The server hangs on this member, the innermost of a three-member ball slide. Lengths run rearward from the rail's front face; levels are from the line of the balls.

- Server: four 4 mm pins at mid-height with 7 by 0.9 mm heads, dropped in from above. At home they stand at 43.6, 219.6, 393.6 and 583.6 mm. The chassis side lies at +3.7 mm. The share of one rail is 123 N.
- Balls: 2.5 mm, in rows 22.1 mm apart, outside this member. When it is run out, the last of them stand 672 mm along it, and they must roll no farther back.
- Middle member: this one runs out 402 mm on it, and going home pushes its end piece, whose front is at 22 mm.
- Rear stop at 708 mm.
- On its rack side: a lock lever and its spring on rivets at 483.5 and 474 mm; a catch at 196 mm, with its spring's rivet 3.9 mm above, at 168.5 mm. The catch has a 3.6 mm peg, 9 mm behind its pivot and 1.9 mm above, to be stopped at both ends of 16 degrees.
- Cable-arm bracket: rivets 5 mm above and below, at 703 mm.

200,000 a year.

Pins that drop in and must then stay call for J-shaped slots: a 10 mm mouth through the upper flange's shoulder, a 4.2 mm neck, and a foot that runs 4.6 mm rearward. The pin's head sits behind the web. Ramps coined 0.65 mm deep beside each mouth draw it there as the server comes down.

The section is rolled from 1 mm S355 and zinc plated. Each flange ends in a 1.27 mm raceway that wraps its balls 35 degrees toward the shoulder and 50 toward the free edge, which keeps the member from parting sideways.

Every slot opens the upper flange, and there the member relies on the chassis, which ties the pins together. That is to be tested at full load.

The front edge is bent toward the rack side into a 16 mm wide lip, last of all, and pushes the middle member home. A window behind the catch's rivet takes its peg and ends the swing both ways. The rivet holes for levers and springs are countersunk on the server's side, so the chassis passes.

CAD program (FreeCAD, mm):

```python
"""Inner member, lying on its rack side: in the rack -x is up and +z faces the server.
y runs rearward from the rail's front face, z from the line of the balls.
Its front lip, bent last, pushes the middle member home by the end piece at that member's front."""

import FreeCAD as App
import Part
from FreeCAD import Vector
from math import cos, radians, sin

HOLE = 3.1
LAND = 0.5
T, R, RACE = 1, 0.8, 1.27
WRAP, LIP = 35, 50  # a raceway wraps its balls so far toward a shoulder, and toward a free edge: 0.65 and 0.45 deep
BEND = R + T / 2
REACH = RACE + T / 2 + BEND
SIN, COS = sin(radians(WRAP)), cos(radians(WRAP))
OUTER_X = 16.1
INNER_X = OUTER_X - 2 * REACH * COS
MIDDLE_Z = -2.85
INNER_Z = 3.2
INNER_Y = (22.8, 708)
J_SLOTS, J_WIDE, J_FOOT, J_MOUTH, PIN_HEAD = (39, 215, 389, 579), 4.2, 4.6, 10, 7  # for the server's shoulder pins, 4 with heads of 7 x 0.9
INNER_HOLES, INNER_SLOT, INNER_DIMPLE = [(0, 95, 3.8), (3.5, 539.5, 3.2), (0, 695.5, 3.8)], (3.5, 608.5), (-2.7, 331)
INNER_STOP = 675
PIVOT_D = 4
LEVER_AT = (0, 483.5)
LEVER_POST = (0, 474)
LATCH_WIRE = (1.5, 18, 8)
SPRING_ARM = 7
CATCH_AT = (0, 196)
CATCH_PEG = (-1.9, 9, 3.6)
ARM_RIVETS = [(-5, 703), (5, 703)]


def trace(start, heading, run):
    """Places (x, y, heading) along a line: the end of each flat, the middle and end of each bend (angle, radius)."""
    (x, y), way = start, radians(heading)
    strokes = [[(x, y, way)]]
    for step in run:
        if isinstance(step, tuple):
            turn, hops = radians(step[0]) / 4, 2
            chord = 2 * step[1] * sin(abs(turn))
        else:
            turn, hops, chord = 0, 1, step
        stroke = []
        for _ in range(hops):
            x += chord * cos(way + turn)
            y += chord * sin(way + turn)
            way += 2 * turn
            stroke.append((x, y, way))
        strokes.append(stroke)
    return strokes


def folded(start, heading, t, run):
    """Section of sheet along its middle plane: flats as lengths, bends as (angle, inside radius)."""
    strokes = trace(start, heading, [(step[0], step[1] + t / 2) if isinstance(step, tuple) else step for step in run])

    def edge(side, places):
        return [Vector(x - side * t / 2 * sin(way), 0, z + side * t / 2 * cos(way)) for x, z, way in places]

    there = [edge(1, stroke) for stroke in strokes]
    back = [edge(-1, strokes[-1][-1:])]
    for before, stroke in zip(strokes[-2::-1], strokes[:0:-1]):
        back.append(edge(-1, stroke[:-1] + before[-1:]))
    section, here = [], there[0][0]
    for points in there[1:] + back + there[:1]:
        curve = Part.Arc(here, *points) if len(points) == 2 else Part.LineSegment(here, points[0])
        section.append(curve.toShape())
        here = points[-1]
    return Part.Face(Part.Wire(section))


def channel(z, t, run, ends):
    """A symmetric section from its right half, between two places along y."""
    section = folded((0, z), 0, t, run).translated(Vector(0, ends[0], 0))
    half = section.extrude(Vector(0, ends[1] - ends[0], 0))
    return half.fuse(half.mirror(Vector(0, 0, 0), Vector(1, 0, 0)))


def half_shear(part, punch, push):
    slug = part.common(punch)
    return part.cut(punch).fuse(slug.translated(push))


def dimple(part, x, y, toward):
    """Pushes the raceways of both ball rows at x into the balls' way: outward, or inward if toward is -1."""
    for side in (-1, 1):
        punch = Part.makeCylinder(0.9, 2.6, Vector(side * x, y, 0), Vector(-side * toward, 0, 0))
        part = half_shear(part, punch, Vector(0.6 * side * toward, 0, 0))
    return part


INNER_SLOPE = (INNER_Z - REACH * SIN - BEND) / COS
INNER_WEB = INNER_X - REACH * COS + INNER_SLOPE * SIN
LAST_RACEWAY = (WRAP + LIP, RACE)


def hairpin_run(d, leg, flare):
    """Half of a wire spring, from the back of its loop: bends as (angle, centre-line radius), then the leg."""
    return [(-120, (PIVOT_D + d) / 2 + 0.15), (30 + flare, 2), leg]


def hairpin_tip(*sizes):
    run = hairpin_run(*sizes)
    return trace((0, run[0][1]), 0, run)[-1][-1][:2]


LATCH_TIP = hairpin_tip(*LATCH_WIRE)
SPRING_HALF, SPRING_SEAT = LATCH_TIP[0] + LATCH_WIRE[0] / 2, -INNER_WEB - R  # the seat is from the catch's pivot
CATCH_POST = (CATCH_AT[0] + SPRING_SEAT + SPRING_HALF, CATCH_AT[1] - SPRING_ARM + LATCH_TIP[1])

under, lip = INNER_Z - T / 2, [(90, R), INNER_Z - BEND - MIDDLE_Z]


def uprights(shape, wanted=lambda centre: True):
    return [e for e in shape.Edges if e.BoundBox.ZLength > T / 2 and wanted(e.CenterOfMass)]


def window(x, y, width, length, radius):
    """A rounded rectangle as deep as the web."""
    box = Part.makeBox(width, length, T, Vector(x - width / 2, y - length / 2, under))
    return box.makeFillet(radius, uprights(box))


part = channel(INNER_Z, T, [INNER_WEB, (-90 - WRAP, R), INNER_SLOPE, LAST_RACEWAY], INNER_Y)
front = folded((INNER_Y[0], INNER_Z), 180, T, lip).rotated(Vector(0, 0, 0), Vector(0, 0, 1), 90)
part = part.fuse(front.translated(Vector(-8, 0, 0)).extrude(Vector(16, 0, 0))).removeSplitter()

neck, mouth, throat = J_WIDE / 2, J_MOUTH / 2, -6  # coining spreads the mouth's edges
outline = Part.makePolygon([
    Vector(x, y, under)
    for x, y in [
        (-neck, J_FOOT),
        (-neck, neck),
        (throat, neck),
        (-7.2, mouth),
        (-INNER_WEB, mouth),
        (-INNER_WEB, -mouth),
        (-7.2, -mouth),
        (throat, -neck),
        (neck, -neck),
        (neck, J_FOOT),
    ]
])
foot = Part.Arc(Vector(neck, J_FOOT, under), Vector(0, J_FOOT + neck, under), Vector(-neck, J_FOOT, under))
j_slot = Part.Face(Part.Wire(outline.Edges + [foot.toShape()])).extrude(Vector(0, 0, T))
j_slot = j_slot.makeFillet(3, uprights(j_slot, lambda c: c.x > neck - 0.01 and c.y < 0))
j_slot = j_slot.makeFillet(0.6, uprights(j_slot, lambda c: -7.5 < c.x < -2 and abs(c.y - J_FOOT) > 0.01))
shoulder = folded((-INNER_WEB, INNER_Z), 180, T + 0.2, [(90 + WRAP, R - 0.1)])
shoulder = shoulder.translated(Vector(0, -J_MOUTH / 2, 0)).extrude(Vector(0, J_MOUTH, 0))
# coined ramps draw the pins' heads behind the web
ramp_half = PIN_HEAD / 2 + 0.3
ramp = Part.Face(Part.makePolygon([
    Vector(x, -ramp_half, z)
    for x, z in [(-8, under), (-3.3, under), (-5.8, under + 0.65), (-8, under + 0.65), (-8, under)]
])).extrude(Vector(0, 2 * ramp_half, 0))
for y in J_SLOTS:
    for tool in (j_slot, shoulder, ramp):
        part = part.cut(tool.translated(Vector(0, y, 0)))

# finger hole
part = part.cut(Part.makeCylinder(7.2, T, Vector(0, 26, under), Vector(0, 0, 1), 180))
for x, y, d in INNER_HOLES:
    part = part.cut(Part.makeCylinder(d / 2, T, Vector(x, y, under)))
part = part.cut(window(*INNER_SLOT, 6.5, 2, 0.5))

# windows before and behind the catch's rivet; the rear one ends its swing
tongue = Part.makeCylinder(1.1, T, Vector(-4.3, CATCH_AT[1] - 7.9, under)).fuse(
    Part.makeBox(2.2, 2.8, T, Vector(-5.4, CATCH_AT[1] - 7.9, under))
)
part = part.cut(window(-3.8, CATCH_AT[1] - 10, 5.8, 7, 0.8).cut(tongue))
part = part.cut(
    window(-1.5, CATCH_AT[1] + 9.5, 8, 8, 0.8).cut(window(-5.5, CATCH_AT[1] + CATCH_PEG[1], 3.6, 4, 0.8))
)

# rivet holes
countersunk = [CATCH_AT, CATCH_POST, LEVER_AT, LEVER_POST]
for x, y in ARM_RIVETS + countersunk:
    part = part.cut(Part.makeCylinder(HOLE / 2, T, Vector(x, y, under)))
for x, y in countersunk:
    part = part.cut(Part.makeCone(HOLE / 2, HOLE / 2 + T - LAND, T - LAND, Vector(x, y, under + LAND)))

part = half_shear(part, Part.makeCylinder(2, 2 * T, Vector(*INNER_DIMPLE, INNER_Z - T)), Vector(0, 0, -0.4))
part = dimple(part, INNER_X, INNER_STOP, 1)

result = part.removeSplitter()
Part.show(result)
```
